Design the lower end piece of a spring balancer, 150 a year. It closes a steel tube of 170 mm outside and 150 mm inside diameter, which has an M152 x 2 thread at its end. Take that end as z = 0, outward positive. Two nested compression springs push outward on this piece with up to 7.7 kN in all, and still with 4.4 kN at the shortest stroke, where the inner one is 315 mm short of its free length; they need their seat at z = −18. The outer one measures 118 to 146 mm across; the inner one has an 89 mm bore and must be kept central. A 30 mm rod slides through the middle on a bronze bush, 38 mm outside and 34 mm long, with a 46 mm flange 4 mm thick on the springs' side. At the shortest stroke, the eye on the rod comes to z = 17. The piece must be tightened, and removed again for service.

Spring seat, thread and bush bore all share one axis, so I turn the piece from C45 bar.

The threaded part runs from the spring seat at z = −18 to a 5 mm relief under the flange, which lets the thread finish cleanly. With over 11 mm of thread engaged, 7.7 kN shears it at only about 3 MPa; the size follows the tube, not the load.

A spigot of 87 mm diameter rises 10 mm from the seat and holds the inner spring central with 1 mm of play all round. The outer spring rests on the flat face about it. The bore is 37.96 mm, a press fit for the bush, and runs the full 40 mm, so the bush is held along its whole body. The springs' side carries its flange.

Outside, a 170 mm flange matches the tube and stops the thread. It is 12 mm thick, which leaves 5 mm to the rod's eye. Two 10 mm blind holes on 110 mm take a pin spanner, so nothing stands proud.

Once the eye is off the rod, the springs would throw this piece out with about 4 kN as its thread ends. It may be screwed on or off only in a press that holds the springs back, with 320 mm of stroke to let them out. Whoever services it sees nothing of the springs from outside, so the outer face says it, stamped 0.4 mm deep in 5 mm letters: LOADED SPRINGS, OPEN ONLY IN PRESS.

The part in build123d (millimetres):

```python
"""Balancer foot. The tube's end lies at z = 660 here, with outward positive."""

import math
from collections import namedtuple
from build123d import *

Bolts = namedtuple("Bolts", "size circle count start length depth")  # here for plain holes: diameter, hole circle, number, first angle, screw length (none), hole depth


def polar(length, angle):
    return length * math.cos(math.radians(angle)), length * math.sin(math.radians(angle))


BEARING_FIT = 0.04
CAP_T = 12
BALANCER_D = 170
BALANCER_THREAD = 152
BALANCER_BOTTOM = 660
RELIEF = 5
TUBE_RELIEF = 149
SPRING_SEAT, SPRING_SPIGOT, SPIGOT_L = BALANCER_BOTTOM - 18, 87, 10  # the spigot centres the inner spring
BALANCER_FOOT = [(38 - BEARING_FIT, SPRING_SEAT - SPIGOT_L, 0.5), (SPRING_SPIGOT, SPRING_SEAT - SPIGOT_L, 3), (SPRING_SPIGOT, SPRING_SEAT), (BALANCER_THREAD, SPRING_SEAT, 1.5), (BALANCER_THREAD, BALANCER_BOTTOM - RELIEF), (TUBE_RELIEF, BALANCER_BOTTOM - RELIEF), (TUBE_RELIEF, BALANCER_BOTTOM),
                 (BALANCER_D, BALANCER_BOTTOM, 0.5), (BALANCER_D, BALANCER_BOTTOM + 12, 3), (38 - BEARING_FIT, BALANCER_BOTTOM + 12, 0.5)]
SPANNER_HOLES = Bolts(10, 110, 2, 0, 0, 8)
WARNING, STAMP_DEPTH = [("LOADED SPRINGS", 57), ("OPEN ONLY IN PRESS", 48)], 0.4  # each line, and its way from the axis
LETTER_STEP, LETTER_PITCH, STROKE = (1.2, 2.1), 4.6, 0.8  # for letters 5 mm high
# A letter's strokes run between points that lie as on a number pad, with 7 8 9 on top
LETTERS = {" ": "", "A": "17 79 39 46", "D": "17 78 68 26 12", "E": "17 79 46 13", "G": "17 79 13 36", "I": "28", "L": "17 13", "N": "17 37 39",
           "O": "17 39 79 13", "P": "17 79 69 46", "R": "17 79 69 46 35", "S": "79 47 46 36 13", "Y": "57 59 25"}


def corners_of(profile):
    """A turned profile as points (radius, z), with its chamfers."""
    points = []
    for k, (d, z, *size) in enumerate(profile):
        here = Vector(d / 2, z)
        ways = [(Vector(profile[j % len(profile)][0] / 2, profile[j % len(profile)][1]) - here).normalized() for j in (k - 1, k + 1)]
        points += [(round(p.X, 4), round(p.Y, 4)) for p in ([here + way * size[0] for way in ways] if size and size[0] > 0 else [here])]
    return points


def section(profile):
    return Face(Wire.make_polygon([(r, 0, z) for r, z in corners_of(profile)]))


def spun(profile):
    return Solid.revolve(section(profile), 360, Axis.Z)


def face_at(at, z, way=1):
    """A face that looks along +Z, or with way = -1 along -Z."""
    return Plane((*at, z), x_dir=(1, 0, 0), z_dir=(0, 0, way))


def drilled(d, depth):
    return spun([(0, 0), (d, 0), (d, -depth), (0, -depth - 0.3 * d)])


def places(bolts):
    return [polar(bolts.circle / 2, bolts.start + 360 * k / bolts.count) for k in range(bolts.count)]


def stamped(text, y):
    """The strokes of a line of letters, sunk into a face at z = 0."""
    strokes = []
    for k, letter in enumerate(text):
        x = LETTER_PITCH * (k - (len(text) - 1) / 2)
        for pair in LETTERS[letter].split():
            start, end = [Vector(x + LETTER_STEP[0] * ((int(key) - 1) % 3 - 1), y + LETTER_STEP[1] * ((int(key) - 1) // 3 - 1)) for key in pair]
            bar = Solid.make_box((end - start).length + STROKE, STROKE, 2 * STAMP_DEPTH).translate((-STROKE / 2, -STROKE / 2, -STAMP_DEPTH))
            strokes.append(Plane(start, x_dir=end - start, z_dir=(0, 0, 1)) * bar)
    return strokes


def turned(profile):
    with BuildPart() as piece:
        with BuildSketch(Plane.XZ) as outline:
            Polygon(*corners_of(profile), align=None)
            for d, z, size in [corner for corner in profile if corner[2:] and corner[2] < 0]:
                fillet(outline.vertices().sort_by_distance((d / 2, z))[0], -size)
        revolve(axis=Axis.Z)
    return piece.part


with BuildPart() as foot:
    add(turned(BALANCER_FOOT))
    with Locations(face_at((0, 0), BALANCER_BOTTOM + CAP_T)), Locations(*places(SPANNER_HOLES)):
        add(drilled(SPANNER_HOLES.size, SPANNER_HOLES.depth), mode=Mode.SUBTRACT)
    with Locations(face_at((0, 0), BALANCER_BOTTOM + CAP_T)):
        add([bar for line in WARNING for bar in stamped(*line)], mode=Mode.SUBTRACT)

result = foot.part
```
